This part is floor, front wall and rear wall of a mains power strip's case, and carries everything in it. Datum: centre of the floor's underside, x right, y rearward, z up; wall faces at y = ±112, side plates at x = ±217.5, cover resting at z = 42.14.

Outlets have 25.8 mm square spigots, the upper +x corner clipped by 1.8; they sit at z = 21.83, one in front at x = -175, eight at the rear from x = -175 every 44. At x = 180, z = 21.83 come a switch (12.4 x 28) in front and a cord bushing (19, flats 16.8) behind. Guard screws, M2: x = 167 and 193, z = 19.83. Side plates have M3 clearance holes at y = 0, ±85, z = 9; the cover at x = 0, ±150, y = ±103. Clinched into the floor: 4.2 mm standoffs at x = 86 and 134, y = -44 and 34; an M4 stud at (185, 45). Leads are tied down at (-190, ±40). Plugs push with 150 N. Yearly need: 20,000.

The many cut-outs and plain folds suit a turret punch and a press brake. I use 1.52 mm DC01 steel, powder coated, with six bends of 1.2 mm inside radius and 3 mm notches where floor flanges and walls meet.

The walls end in 14 mm lips for the cover, and the floor in 14 mm flanges for the side plates. An M3 thread in the bare sheet would have only three turns, so each screw gets an extruded collar, which makes the thread 2.8 mm long. Threads and earth contact faces are masked from the coat.

The coat narrows every opening. The outlet cut-outs are therefore 26.1 mm, 0.3 over the spigot, and those for switch and bushing are 0.2 over. The clipped corner is repeated in each outlet cut-out, so an outlet fits one way only.

Two bridges, 6 mm wide, are pressed up from the floor. A cable tie passes under them without hanging below the case.

CAD program (CadQuery, mm):

```python
"""Tray."""

import math

import cadquery as cq

PANEL_H = 43.66
MID = PANEL_H / 2
WIDTH = 435
RELIEF = 3
T, BEND_R, DEPTH = 1.52, 1.2, 224  # 16 gauge steel
LIP, FLANGE_H = 14, 14  # the cover lies on the lips, the side plates on the flanges
SCREW_Y, SCREW_Z = (-85, 0, 85), 9  # case screws
LIP_SCREWS = [(x, s * (DEPTH / 2 - SCREW_Z)) for x in (-150, 0, 150) for s in (-1, 1)]  # tie the walls to the cover and earth it
M3 = 3
COLLAR_H = 1.3
COAT_ROOM = 0.2
FRONT = -DEPTH / 2
REAR = DEPTH / 2
WALL_H = PANEL_H - T
OUTLET_X, SWITCH_X = -175, 180
GUARD_SPAN = 26
GUARD_Z = MID - 2
M2_CLEAR = 2.6
REAR_COUNT, REAR_PITCH = 8, 44
REAR_X = [OUTLET_X + i * REAR_PITCH for i in range(REAR_COUNT)]
CORD_X = SWITCH_X
BUSH_HOLE = 19
BUSH_FLATS = 16.8
SPIGOT = 25.8
KEY = 1.8
OUTLET_CUT = SPIGOT + COAT_ROOM + 0.1
SWITCH_CUT_W = 12.4
SWITCH_CUT_H = 28
BOARD_X = 110
BOARD_Y = -5
BOARD_HOLES = [(x, y) for x in (-24, 24) for y in (-39, 39)]
STANDOFF_D = 4.2
STANDOFFS = [(BOARD_X + x, BOARD_Y + y) for x, y in BOARD_HOLES]
STUD_X = 185
STUD_Y = 45
M4 = 4
BRIDGE_L, BRIDGE_W, BRIDGE_H = 18, 6, 3  # the front outlet's three leads are tied to bridges in the floor
BRIDGES = [(-190, y) for y in (40, -40)]


def double_d(more):
    """The bushing's hole, so much larger across."""
    wall = cq.Workplane("XZ", origin=(CORD_X, REAR, MID))
    flats = wall.rect(2 * BUSH_HOLE, BUSH_FLATS + more).extrude(T)
    return wall.circle((BUSH_HOLE + more) / 2).extrude(T).intersect(flats)


def keyed_square(side):
    """Corners of an outlet's spigot or cut-out."""
    h = side / 2
    return [(-h, -h), (h, -h), (h, h - KEY), (h - KEY, h), (-h, h)]


def flanged_plate(length):
    """A plate with a flange at each side, whose tapped collars take the case screws."""
    inside = (
        cq.Workplane("XY", origin=(0, 0, T))
        .box(WIDTH - 2 * T, length, FLANGE_H, centered=(True, True, False))
        .edges("|Y and <Z")
        .fillet(BEND_R)
    )
    plate = (
        cq.Workplane("XY")
        .box(WIDTH, length, FLANGE_H, centered=(True, True, False))
        .edges("|Y and <Z")
        .fillet(BEND_R + T)
        .cut(inside)
    )
    screws = [(y, SCREW_Z) for y in SCREW_Y]
    collars = (
        cq.Workplane("YZ", origin=(-WIDTH / 2, 0, 0))
        .pushPoints(screws)
        .circle((M3 + T) / 2)
        .extrude(T + COLLAR_H)
    )
    holes = cq.Workplane("YZ").pushPoints(screws).circle(M3 / 2).extrude(WIDTH / 2, both=True)
    return plate.union(collars).union(collars.mirror("YZ")).cut(holes)


def lead_bridge():
    """A strip of the floor, raised between two 45 degree ramps."""
    end = BRIDGE_L / 2
    miter = T / 2 * math.tan(math.radians(22.5))
    half = [
        (end - BRIDGE_H - miter, BRIDGE_H),
        (end - miter, 0),
        (end + T, 0),
        (end + T, T),
        (end + miter, T),
        (end - BRIDGE_H + miter, BRIDGE_H + T),
    ]

    def is_bend(edge):
        return abs(edge.Center().y) < end + T / 2

    def is_inner(edge):
        return T / 2 < edge.Center().z < BRIDGE_H + T / 2

    return (
        cq.Workplane("YZ")
        .polyline(half + [(-u, v) for u, v in reversed(half)])
        .close()
        .extrude(BRIDGE_W / 2, both=True)
        .edges("|X")
        .filter(lambda e: is_bend(e) and is_inner(e))
        .fillet(0.3)
        .edges("|X")
        .filter(lambda e: is_bend(e) and not is_inner(e))
        .fillet(0.3 + T)
    )


# floor, walls and lips
inside = (
    cq.Workplane("XY", origin=(0, 0, T))
    .box(WIDTH, DEPTH - 2 * T, WALL_H - 2 * T, centered=(True, True, False))
    .edges("|X")
    .fillet(BEND_R)
)
opening = cq.Workplane("XY", origin=(0, 0, MID)).box(
    WIDTH, DEPTH - 2 * LIP, WALL_H, centered=(True, True, False)
)
tray = (
    cq.Workplane("XY")
    .box(WIDTH, DEPTH, WALL_H, centered=(True, True, False))
    .edges("|X")
    .fillet(BEND_R + T)
    .cut(inside)
    .cut(opening)
)

# side flanges
reliefs = cq.Workplane("XY").rarray(WIDTH, 1, 2, 1).rect(2 * RELIEF, DEPTH).extrude(RELIEF)
tray = tray.cut(reliefs).union(flanged_plate(DEPTH - 2 * RELIEF))

# tapped collars in the lips
lips = cq.Workplane("XY", origin=(0, 0, WALL_H)).pushPoints(LIP_SCREWS)
tray = tray.union(lips.circle((M3 + T) / 2).extrude(-(T + COLLAR_H)))
tray = tray.cut(lips.circle(M3 / 2).extrude(-(T + COLLAR_H)))

# outlets
for x, y in [(OUTLET_X, FRONT + T)] + [(x, REAR) for x in REAR_X]:
    tray = tray.cut(
        cq.Workplane("XZ", origin=(x, y, MID))
        .polyline(keyed_square(OUTLET_CUT))
        .close()
        .extrude(T)
    )

# front wall
switch = (
    cq.Workplane("XZ", origin=(SWITCH_X, FRONT, MID))
    .rect(SWITCH_CUT_W + COAT_ROOM, SWITCH_CUT_H + COAT_ROOM)
    .extrude(-T)
)
guard = (
    cq.Workplane("XZ", origin=(SWITCH_X, FRONT, GUARD_Z))
    .rarray(GUARD_SPAN, 1, 2, 1)
    .circle(M2_CLEAR / 2)
    .extrude(-T)
)
tray = tray.cut(switch).cut(guard)

# rear wall
tray = tray.cut(double_d(COAT_ROOM))

# floor
tray = tray.cut(cq.Workplane("XY").pushPoints(STANDOFFS).circle(STANDOFF_D / 2).extrude(T))
tray = tray.cut(cq.Workplane("XY").center(STUD_X, STUD_Y).circle(M4 / 2).extrude(T))
tray = tray.cut(cq.Workplane("XY").pushPoints(BRIDGES).rect(BRIDGE_W, BRIDGE_L).extrude(T))
bridge = lead_bridge()
for x, y in BRIDGES:
    tray = tray.union(bridge.translate((x, y, 0)))

result = tray
```
